In a robot's gripper each jaw is swung by a short shaft that carries a worm wheel in the middle, inside a greased case, and one link on each end, outside it. From the shaft's middle, on both sides: the wheel, with a hexagon bore of 16.0 across flats, reaches to 8 mm; a bush with a 15 mm bore lies at 8.1 to 16.6 and a lip seal for 15 mm at 16.8 to 19.8; the case ends at 20; and the links, 6.35 thick with hexagon bores of 12.78, must run just clear of it and be clamped without play along the axis. The drive's peak is 45 N m on each shaft, and a twisted load may send all of it through one link; the ends get wet and dirty, and 80 are needed a year.

Hexagon bar of 15.875 mm already fits the wheel, so the middle 16 mm stays as bought. The rest is turned to 14.99 for bushes and seals, and the ends are milled to hexagons of 12.7. Each part slides over the smaller sections outside it, and no key is needed. Left sharp, the journals' outer edges and the end hexagons' corners could cut the seals' lips on the way in: the edges are rounded by 0.2 and the corners by 0.5, and both are smoothed before the shaft is fitted. That alone doesn't lead the lips up from the hexagons' flats, which lie 1.1 below the journals, and a larger round would eat into the links' shoulders. So the seals are pressed in after the shaft, from outside, each over a thin, smooth sleeve that covers the hexagon and the journal's edge and is then drawn off.

The journals end at 20.3 and form the shoulders for the links, 0.3 clear of the case. The shaft ends at 26.35, 0.3 inside the links' outer faces, so a washer and a screw in the M6 end thread clamp the link and not the shaft.

The end hexagon is the weakest place. With all 45 N m through one link, and the thread's hole allowed for, it sees about 120 MPa in shear. Annealed 303 yields in shear at 110 to 140, which leaves no sure margin. So the bar is ordered cold-drawn, with a yield strength of at least 350 MPa: that gives 200 in shear, 1.7 times the load.

Stainless 303 cuts freely and resists rust under the seals.

The model, in OpenSCAD:

```openscad
// Claw shaft.
// From cold-drawn hexagon bar that yields at 350 MPa or more. It carries the wheel in the case and a link on each end.

$fn = 96;
eps = 0.01;

T6 = 6.35;
PITCH = 1;  // M6
LINK_Z = 20.3;
CLAW_BUSH = 15;  // bore
WHEEL_HUB_HALF = 8;
WHEEL_HEX = 15.875;
LINK_HEX = 12.7;
// rounds that spare the seals' lips; the hexagon's corners stay within the shoulder's flat
JOURNAL_EDGE = 0.2;
LINK_CORNER = 0.5;

CLAW_SHAFT_END = LINK_Z + T6 - 0.3;
CLAW_JOURNAL = CLAW_BUSH - 0.01;

// A rectangle or hexagon with its outer corners rounded.
module rounded(r) {
    offset(r = r) offset(delta = -r) children();
}

module hexagon(flats) {
    circle(d = flats / cos(30), $fn = 6);
}

module journal(d, length, edge) {
    rotate_extrude()
        intersection() {
            rounded(edge) square([d, length], center = true);
            translate([0, -length / 2]) square([d, length]);
        }
}

// Blind threads, down from z = 0: the core hole runs on under the tap.
module tapped(m, pitch, depth) {
    translate([0, 0, -depth])
        cylinder(d = m, h = depth + eps);
    translate([0, 0, -depth - 2 * pitch])
        cylinder(d = m - pitch, h = depth + 2 * pitch + eps);
}

// The seals are pressed in after the shaft, each over a thin sleeve.
module claw_shaft() {
    difference() {
        union() {
            journal(CLAW_JOURNAL, 2 * LINK_Z, JOURNAL_EDGE);
            linear_extrude(2 * WHEEL_HUB_HALF, center = true)
                hexagon(WHEEL_HEX);
            linear_extrude(2 * CLAW_SHAFT_END, center = true)
                rounded(LINK_CORNER) hexagon(LINK_HEX);
        }
        for (turn = [0, 180])
            rotate([turn, 0, 0])
                translate([0, 0, CLAW_SHAFT_END])
                    tapped(6, PITCH, 12);
    }
}

claw_shaft();
```
